This piece hangs under a grab's frame, takes jaw oil from a swivel spindle and holds the load-holding valve. 350 bar, 160 L/min, 80 a year.

Datum: the frame top's underside, on the rotator axis. The frame top is 20 mm thick, with a 92 mm hole on the axis and M12 threads at (−52, ±54) for two rubber bushes, 25 mm outside and 50 mm long.

The spindle's foot is at +70 mm. It has a 79.9 mm spigot, 6 mm long, 16 mm oil ways at x = +18 (closing) and −18 (opening), M10 threads at y = ±29, and a hole for a 10 mm drive pin at (21, 21).

The valve is a three-port M33 × 2 cartridge, 105 mm deep, piloted by the opening line and put in from +y. Below the thread its cavity is 31 mm wide to a depth of 40 mm, for the pilot port; then come seal lands of 29 mm to 86 mm deep and 27 mm to 105 mm. The side port lies between the two seals, 73 mm deep, and the load port at the nose. The closing hose leaves toward −y, the opening hose toward −x, both G3/4. The cylinder passes below and comes closest toward +x: from x = −40 onward, stay within 52 mm, screw heads included.

The block must reach up through the frame top, yet stay shallow below it. I mill it from one piece of S355, a 146 × 146 × 46 mm body with a 90 mm neck, so there is no extra sealed joint between body and spindle.

The cartridge lies flat at x = 47. Its cavity leaves 6.5 mm of wall beside the M33 thread: 35 × 33 / 13 = 89 MPa. Closing oil comes down one gallery, crosses to the valve's side port and leaves by its nose. Two 9 mm drillings bring it the opening line's pressure. Three plugs close the construction holes.

The neck's 80 mm recess centres the spindle, and the pin turns it. Face seals close both oil ways. The M10 heads are sunk 15 mm, out of the cylinder's way. The bushes stand 2 mm proud at each end, so the frame meets only their rubber-borne inner sleeves and the spindle can follow its housing.

The model, in CadQuery:

```python
"""Distributor block. Closing oil comes down at +x, crosses to the cartridge's valve port and leaves by its nose; the opening line pilots it.

z = 0 is the body's underside, 48 mm below the frame top's underside. FRAME_TOP (that underside) and SPINDLE_Z (the spindle's foot) are heights above the ground."""

import math
import cadquery as cq

FRAME_TOP = 1052
SPINDLE_FOOT_D = 90
SPINDLE_Z = 1122
CHANNEL_X = 18
GALLERY_D = 16
GALLERY_PAST = 8
SPINDLE_SPIGOT_D, BLOCK_COLLAR, DRIVE_PIN, DRIVE_PIN_AT = 80, 5, (10, 24), (21, 21)  # the spigot centres the block; the pin clocks it and drives the spindle
BLOCK, BLOCK_X, MOUNT_AT, BLOCK_SPINDLE_SCREWS = (146, 146, 46), 3, (-52, 54), 29
CARTRIDGE_X, PILOT_Y, PILOT_D = 47, 44, 9
CAVITY_THREAD_L, CAVITY_STEPS, CAVITY_LEAD = 22, [(31, 40), (29, 86), (27, 105)], 0.7  # each step: diameter, depth
MOUNT_D = 25
MOUNT_PROUD = 2
FACE_SEAL, FACE_SEAL_DEPTH = (18, 2.5), 1.9
PORT_D = 14
G34 = (26.44, 1.814)
M10_FINE = (10, 1)
M18_FINE = (18, 1.5)
CARTRIDGE_THREAD = (33, 2)
CLEAR = {3: 3.4, 6: 6.6, 8: 9, 10: 11, 12: 13.5, 16: 17.5, 20: 22, 24: 26}


def tan(degrees):
    return math.tan(math.radians(degrees))


def row(count, pitch):
    return [(k - (count - 1) / 2) * pitch for k in range(count)]


def turned(*profile):
    """A round piece, revolved about z from its half section (radius, z)."""
    return cq.Workplane("XZ").polyline(profile).close().revolve(360, (0, 0, 0), (0, 1, 0)).val()


def facing(at, way):
    """A place whose +z points out of a face."""
    return cq.Location(cq.Plane(origin=at, normal=way))


def drilled(place, d, depth):
    """A blind hole with the drill's point, to subtract."""
    hole = turned((0, 1), (0, -depth - d / 2 / tan(59)), (d / 2, -depth), (d / 2, 1))
    return hole.moved(place)


def tapped(place, d, pitch, thread, depth):
    """A blind tapped hole: the thread, and the tap drill below it."""
    core = round(d - pitch, 1)
    hole = turned((0, 1), (0, -depth - core / 2 / tan(59)), (core / 2, -depth), (core / 2, -thread), (d / 2, -thread), (d / 2, 1))
    return hole.moved(place)


BLOCK_HOLES = [(MOUNT_AT[0], side * MOUNT_AT[1]) for side in (-1, 1)]
SPINDLE_SCREWS = [(0, y) for y in row(2, 2 * BLOCK_SPINDLE_SCREWS)]
PORT_THREAD, PORT_DRILL = 19, 24
BLOCK_Z = FRAME_TOP - MOUNT_PROUD - BLOCK[2]
BLOCK_H, BLOCK_SINK = SPINDLE_Z - BLOCK_Z, 15
BLOCK_BACK, BLOCK_FRONT = BLOCK_X - BLOCK[0] / 2, BLOCK_X + BLOCK[0] / 2
BLOCK_PORTS = [facing((CARTRIDGE_X, -BLOCK[1] / 2, BLOCK[2] / 2), (0, -1, 0)), facing((BLOCK_BACK, 0, BLOCK[2] / 2), (-1, 0, 0))]  # closing, opening
BLOCK_PORT_DEPTHS = [BLOCK[1] / 2, -CHANNEL_X - BLOCK_BACK]
CARTRIDGE_AT = facing((CARTRIDGE_X, BLOCK[1] / 2, BLOCK[2] / 2), (0, 1, 0))
VALVE_PLUG, PILOT_PLUG = (facing((BLOCK_FRONT, y, BLOCK[2] / 2), (1, 0, 0)) for y in (0, PILOT_Y))
PILOT_FEED_PLUG = facing((-CHANNEL_X, BLOCK[1] / 2, BLOCK[2] / 2), (0, 1, 0))  # its drilling joins the pilot way to the opening gallery
VALVE_PLUG_L, PILOT_PLUG_L = 12, 8
FACE_SEAL_D = FACE_SEAL[0] + 2 * FACE_SEAL[1]


def cavity():
    """The counterbalance cartridge's room, to subtract: its thread, then two bored seal lands, each with a lead-in."""
    (pilot_d, pilot_to), *lands = CAVITY_STEPS
    points, top = [(CARTRIDGE_THREAD[0] / 2, 1), (CARTRIDGE_THREAD[0] / 2, -CAVITY_THREAD_L), (pilot_d / 2, -CAVITY_THREAD_L), (pilot_d / 2, -pilot_to)], pilot_to
    for d, to in lands:
        points, top = [*points, (d / 2 + CAVITY_LEAD, -top), (d / 2, -top - CAVITY_LEAD / tan(30)), (d / 2, -to)], to
    return turned((0, 1), *points, (0, -top)).moved(CARTRIDGE_AT)


part = (
    cq.Workplane("XY", origin=(BLOCK_X, 0, 0))
    .box(*BLOCK, centered=(True, True, False))
    .union(cq.Workplane("XY").circle(SPINDLE_FOOT_D / 2).extrude(BLOCK_H + BLOCK_COLLAR))
    .cut(cq.Workplane("XY", origin=(0, 0, BLOCK_H)).circle(SPINDLE_SPIGOT_D / 2).extrude(BLOCK_COLLAR))
    .faces(">Z").edges().chamfer(1)
)
part = (
    part
    .cut(cq.Workplane("XY").pushPoints(BLOCK_HOLES).circle(MOUNT_D / 2).extrude(BLOCK[2]))
    .cut(cq.Workplane("XY").pushPoints(SPINDLE_SCREWS).circle(CLEAR[10] / 2).extrude(BLOCK_H + BLOCK_COLLAR))
    .cut(cq.Workplane("XY").pushPoints(SPINDLE_SCREWS).circle(9).extrude(BLOCK_SINK))
    .cut(cq.Workplane("XY", origin=(*DRIVE_PIN_AT, BLOCK_H)).circle(DRIVE_PIN[0] / 2).extrude(-DRIVE_PIN[1] / 2))
)
for side, port, depth in zip((1, -1), BLOCK_PORTS, BLOCK_PORT_DEPTHS):
    channel = (side * CHANNEL_X, 0, BLOCK_H)
    part = (
        part
        .cut(cq.Workplane("XY", origin=channel).circle(FACE_SEAL_D / 2).extrude(-FACE_SEAL_DEPTH))
        .cut(drilled(cq.Location(channel), GALLERY_D, BLOCK_H - BLOCK[2] / 2 + GALLERY_PAST))
        .cut(tapped(port, *G34, PORT_THREAD, PORT_DRILL))
        .cut(drilled(port, PORT_D, depth))
    )
part = (
    part
    .cut(cavity())
    .cut(drilled(VALVE_PLUG, PORT_D, BLOCK_FRONT - CHANNEL_X))
    .cut(drilled(PILOT_PLUG, PILOT_D, BLOCK_FRONT + CHANNEL_X))
    .cut(drilled(PILOT_FEED_PLUG, PILOT_D, BLOCK[1] / 2))
)
for plug, size, length in ((VALVE_PLUG, M18_FINE, VALVE_PLUG_L), (PILOT_PLUG, M10_FINE, PILOT_PLUG_L), (PILOT_FEED_PLUG, M10_FINE, PILOT_PLUG_L)):
    part = part.cut(tapped(plug, *size, length + 3, length + 7))

result = part
```
